- Closes the lower end of a small sensor turntable and carries its slip ring.
- Datum: the turning axis; x and y square to it.
- Housing above: 62 mm outside, 50 mm inside, with four M3 threads on a 56 mm circle at 45° to the axes.
- The finished turntable is lowered through a 62.1 mm bore.
- Slip ring below: flange 44 × 22 mm, 2.5 mm thick, long side on x, held by two M3 × 6 screws at x ±17. Its 8 mm rotor passes up along the axis into the spindle, which ends 3 mm above the cap.
- Two leads of 3 mm, from motor and encoder, come down at y ±20 and must not chafe.
- Load: the slip ring's 22 g and its slight drag. Dry, inside a sealed case.
- 24 a year.

With hardly any load, the cap only has to fit its neighbours and hold two threads. A 3 mm disc of 5052-H32 is enough. The laser cuts its outline and holes, and tumbling takes off the burrs; in a dry case it needs no coating.

Four 3.4 mm holes take the screws into the housing. Their play lets the cap sit 0.2 mm off the axis. At 62 mm, equal to the housing, the cap's edge could then stand 0.2 mm outside the housing, where the 62.1 mm bore leaves 0.1 mm at most, and the turntable might jam. The cap is therefore 61.5 mm across, which keeps its edge within the housing's even when it sits off the axis.

The slip ring's two holes are tapped M3. Its 6 mm screws have 3.5 mm left beyond the flange, so they use the full thickness, six turns, and end just short of the spindle's space.

A 12 mm hole in the middle gives the rotor 2 mm all round. The leads pass through two 6.5 mm holes at y ±20, sized for rubber grommets that fit 3 mm sheet. At that radius the grommets clear the slip ring's flange by 4.5 mm.

CAD program (CadQuery, mm):

```python
"""End cap."""

import cadquery as cq

CLEAR = {3: 3.4, 4: 4.5, 5: 5.5, 6: 6.6, 8: 9}
NECK_D = 62
END_CAP_T, END_CAP_PCD, SLIP_RING_SCREWS = 3, 56, 34

LEAD_WAY = 20  # radius at which the leads of motor and encoder pass the end cap
GROMMET = (4, 6.5, 9, 3)  # bore, hole, outside, both lips

cap = (
    cq.Workplane("XY")
    .circle((NECK_D - 0.5) / 2)  # stays within the housing's edge, for all the play of its screws
    .circle(12 / 2)
    .extrude(END_CAP_T)
    .faces(">Z")
    .workplane()
    .polarArray(END_CAP_PCD / 2, 45, 360, 4)
    .hole(CLEAR[3])
    .pushPoints([(-SLIP_RING_SCREWS / 2, 0), (SLIP_RING_SCREWS / 2, 0)])
    .hole(3)
    .pushPoints([(0, -LEAD_WAY), (0, LEAD_WAY)])
    .hole(GROMMET[1])
)

result = cap
```
